The wheel axle of a small toy car is driven through an open pair of spur gears. This is the larger gear.

Datum: the axle's centre line and the outer face of the steel bracket beside the gear.

1. Mating pinion: acetal, 10 teeth, module 0.5, 20°, profile shift +0.3. The centres are 16.65 mm apart and can open by 0.1 mm.
2. The pinion's teeth reach from the bracket's face to 6.2 mm outboard. They can shift inboard by 0.45 mm while the axle shifts outboard by 0.6 mm.
3. The axle is 2 mm, knurled to 2.1 mm under this gear. A child pushes the gear on.
4. The gear's inboard end runs against the bracket and locates the axle. The bracket's hole is 2.2 mm.
5. A wheel hub starts 11.9 mm outboard.
6. Torque up to 7.6 mN m, 950 rpm, no grease.

Make 100,000 a year.

The centre distance fixes the count. Less the pinion's shift of 0.15 mm it is 16.5 mm, which is 66 teeth in all at module 0.5, so this gear has 56. Acetal runs dry against the steel bracket, and moulds small teeth well. Against the acetal pinion it is a poorer dry pair, apt to wear and squeak, and passable only because the tooth force is so small.

At full torque the tooth force is 7.6/14 = 0.54 N, so a 1.5 mm face is ample. The teeth are thinned by 0.1 mm for backlash.

The hub makes the gear 4.3 mm long. That gives the press fit length to hold the disc square, and sets the teeth 2.8 mm off the bracket, well inside the pinion's reach. The hub is 5 mm across, so it bears on the steel round the 2.2 mm hole.

The bore is 1.97 mm, 0.03 mm tight, with a lead-in at both ends; the knurl carries the torque. A 0.25 mm recess on the hub side thins the web.

CAD program (FreeCAD, mm):

```python
"""Axle gear. Outer face at z = 0, hub toward +z."""

import math
import FreeCAD as App
import Part
from FreeCAD import Vector

DRAFT = 1
SHAFT_D = 2
HAND_PRESS = 0.03               # wheels and gear go on with about 80 N; the knurl under them carries the torque
LEAD_IN = 0.3
HUB_D = 5
MODULE, PRESSURE_ANGLE = 0.5, 20
GEAR_TEETH, GEAR_FACE, GEAR_L, GEAR_THINNING = 56, 1.5, 4.3, 0.1
GEAR_RIM_R, GEAR_RECESS = 12.2, 0.25
GEAR_BORE_D = SHAFT_D - HAND_PRESS


def polar(radius, radians):
    return Vector(radius * math.cos(radians), radius * math.sin(radians), 0)


def rims(part, radius, z):
    """The circular edges of that radius at that height."""
    return [e for e in part.Edges if isinstance(e.Curve, Part.Circle)
            and abs(e.Curve.Radius - radius) < 0.06 and abs(e.Curve.Center.z - z) < 0.01]


def gear_outline(teeth, shift=0.0, thinning=0.0):
    """Involute teeth with round roots; one tooth points along +x."""
    pressure = math.radians(PRESSURE_ANGLE)
    pitch_r = MODULE * teeth / 2
    base_r = pitch_r * math.cos(pressure)
    tip_r, root_r = pitch_r + MODULE * (1 + shift), pitch_r - MODULE * (1.25 - shift)
    foot_r = max(base_r, root_r + 0.25 * MODULE)
    at_base = (math.pi / 2 + 2 * shift * math.tan(pressure) - thinning / MODULE) / teeth + math.tan(pressure) - pressure
    radii = [foot_r + (tip_r - foot_r) * k / 4 for k in range(5)]
    flank = [(r, at_base - math.tan(math.acos(base_r / r)) + math.acos(base_r / r)) for r in radii]
    step = 2 * math.pi / teeth
    rising = Part.BSplineCurve()
    rising.interpolate([polar(r, -a) for r, a in flank])
    falling = Part.BSplineCurve()
    falling.interpolate([polar(r, a) for r, a in reversed(flank)])
    foot_a, tip_a = flank[0][1], flank[-1][1]
    tip = Part.Arc(polar(tip_r, -tip_a), Vector(tip_r, 0, 0), polar(tip_r, tip_a))
    root = Part.Arc(polar(foot_r, foot_a), polar(root_r, step / 2), polar(foot_r, step - foot_a))
    tooth = [curve.toShape() for curve in (rising, tip, falling, root)]
    outline = [edge.rotated(Vector(0, 0, 0), Vector(0, 0, 1), k * 360 / teeth) for k in range(teeth) for edge in tooth]
    return Part.Face(Part.Wire(outline))


teeth = gear_outline(GEAR_TEETH, thinning=GEAR_THINNING)
gear = teeth.extrude(Vector(0, 0, GEAR_FACE))
floor_z = GEAR_FACE - GEAR_RECESS
gear = gear.cut(Part.makeCylinder(GEAR_RIM_R, GEAR_RECESS, Vector(0, 0, floor_z)))
hub_l = GEAR_L - floor_z
hub = Part.makeCone(HUB_D / 2, HUB_D / 2 - hub_l * math.tan(math.radians(DRAFT)), hub_l, Vector(0, 0, floor_z))
gear = gear.fuse(hub).removeSplitter()
gear = gear.makeFillet(0.4, rims(gear, HUB_D / 2, floor_z))
gear = gear.cut(Part.makeCylinder(GEAR_BORE_D / 2, GEAR_L + 2, Vector(0, 0, -1)))
gear = gear.makeChamfer(LEAD_IN, rims(gear, GEAR_BORE_D / 2, 0) + rims(gear, GEAR_BORE_D / 2, GEAR_L))

result = gear
Part.show(result)
```
